- Gives a robot thumb a smooth skin over its first bone, where an actuator would otherwise lie open.
- Datum: the thumb's bend pivot. z runs along the thumb, x away from the side that grips.
- Bone: 18 mm wide, from x = −3.4 to 17, with 1.5 mm rounded edges. A pin at z = 47 must stay free.
- Palm: at full swing its skin lies along a plane through x = 7, z = 5, sloped 15° and higher on the gripping side. Stay above it. This holds for the open thumb; in the outer third of the swing the controller limits the bend, as the cover would meet the palm.
- A soft boot with an opening of about 32 mm surrounds the pivot. With the thumb open and not swung, its lip lies along a plane through x = 7, z = 1, sloped 32° and higher on the gripping side.
- It goes on over the thumb's tip. The tip is no larger than the bone until its pad is fitted.
- It sees light knocks and wiping, but no working load.
- 100 a year.

The cover is a skin only, with a free outer shape, so I print it in resin. It needs no tool at 100 a year.

Because it slides on over the tip, the bore is straight and open at both ends: 21.2 × 18.2 mm with 1.5 mm corners. It touches the bone closely at the sides and is glued there, so no screw head shows.

Outside it shrinks from about 29 × 31 mm at the root, just under the width of the boot's opening, to 25 × 23 mm at z = 37, well short of the pin. Toward the top the section also becomes squarer. With the root's rounder section the bore would break through the corners there; as it is, they keep a little under 1 mm. The flat sides keep about 2 mm.

The gripping half of the root is cut at 16°, which takes it back to z = 10 at the edge. A square end would run into the palm at full swing. The slanted edge is not hidden: with the thumb open and not swung, it meets the boot's lip only at the gripping side, and the back of the root stands about 12 mm clear of the lip. So the edge is sanded smooth. The bone's heel and the actuator's tail lie open there, which misses what the cover is for. To hide the tail, the back half of the root must be lengthened along the same 16° slope, to z = 1.7 at the edge; the palm's plane lies at z = 1.0 there, so it still clears. The heel stays open until the boot, too, is made about 9 mm higher at the back.

The model, in CadQuery:

```python
"""Thumb cover."""

import math
import cadquery as cq

THUMB_W = 18
THUMB_MID = 7
THUMB_COVER_ROWS = ((6, -7, 22, 15.5, 2.8), (14, -7, 22, 15, 2.9), (26, -6, 21, 13, 3.4), (37, -5.5, 19.5, 11.5, 4))
THUMB_COVER_SLANT = 16


def polar(r, angle):
    return cq.Vector(r * math.cos(math.radians(angle)), r * math.sin(math.radians(angle)), 0)


def through_rows(rows, z):
    """The sizes at z on smooth curves through the rows, which never overshoot."""
    k = sum(row[0] <= z for row in rows) - 1
    if k < 0 or k >= len(rows) - 1:
        return rows[max(k, 0)][1:]

    def slope(i, c):
        if i in (0, len(rows) - 1):
            return 0
        p, q = ((rows[j + 1][c] - rows[j][c]) / (rows[j + 1][0] - rows[j][0]) for j in (i - 1, i))
        return 2 * p * q / (p + q) if p * q > 0 else 0

    h = rows[k + 1][0] - rows[k][0]
    t = (z - rows[k][0]) / h
    return [(1 - t) ** 2 * ((1 + 2 * t) * rows[k][c] + t * h * slope(k, c)) + t * t * ((3 - 2 * t) * rows[k + 1][c] + (t - 1) * h * slope(k + 1, c))
            for c in range(1, len(rows[0]))]


def pebble(rows):
    """A smooth body along Z through rows (z, x0, x1, half width, fullness)."""
    sections = []
    for i in range(15):
        z = rows[0][0] + (rows[-1][0] - rows[0][0]) * i / 14
        x0, x1, width, n = through_rows(rows, z)
        rays = [polar(1, k * 180 / 16 - 90) for k in range(17)]
        unit = [ray * (abs(ray.x) ** n + abs(ray.y) ** n) ** (-1 / n) for ray in rays]
        depth = (x1 - x0) / 2
        sections.append(cq.Wire.assembleEdges([
            cq.Edge.makeSpline([cq.Vector((x0 + x1) / 2 + side * depth * p.x, side * width * p.y, z) for p in unit],
                               tangents=[cq.Vector(way * side * depth * unit[1].x, 0, 0) for way in (1, -1)],
                               parameters=list(range(17)), scale=False)
            for side in (1, -1)]))
    return cq.Solid.makeLoft(sections)


# on the gripping side its root is slanted, to clear the palm at full swing
slant = math.radians(THUMB_COVER_SLANT)
root = cq.Plane(origin=(THUMB_MID, 0, THUMB_COVER_ROWS[0][0]),
                xDir=(math.cos(slant), 0, -math.sin(slant)),
                normal=(math.sin(slant), 0, math.cos(slant)))
below_root = cq.Workplane(root).rect(100, 100).extrude(-50)

room = (
    cq.Workplane("XY", origin=(THUMB_MID + 0.1, 0, 0))
    .rect(21.2, THUMB_W + 0.2)
    .extrude(40)
    .edges("|Z")
    .fillet(1.5)
)

result = cq.Workplane(obj=pebble(THUMB_COVER_ROWS)).cut(below_root).cut(room)
```
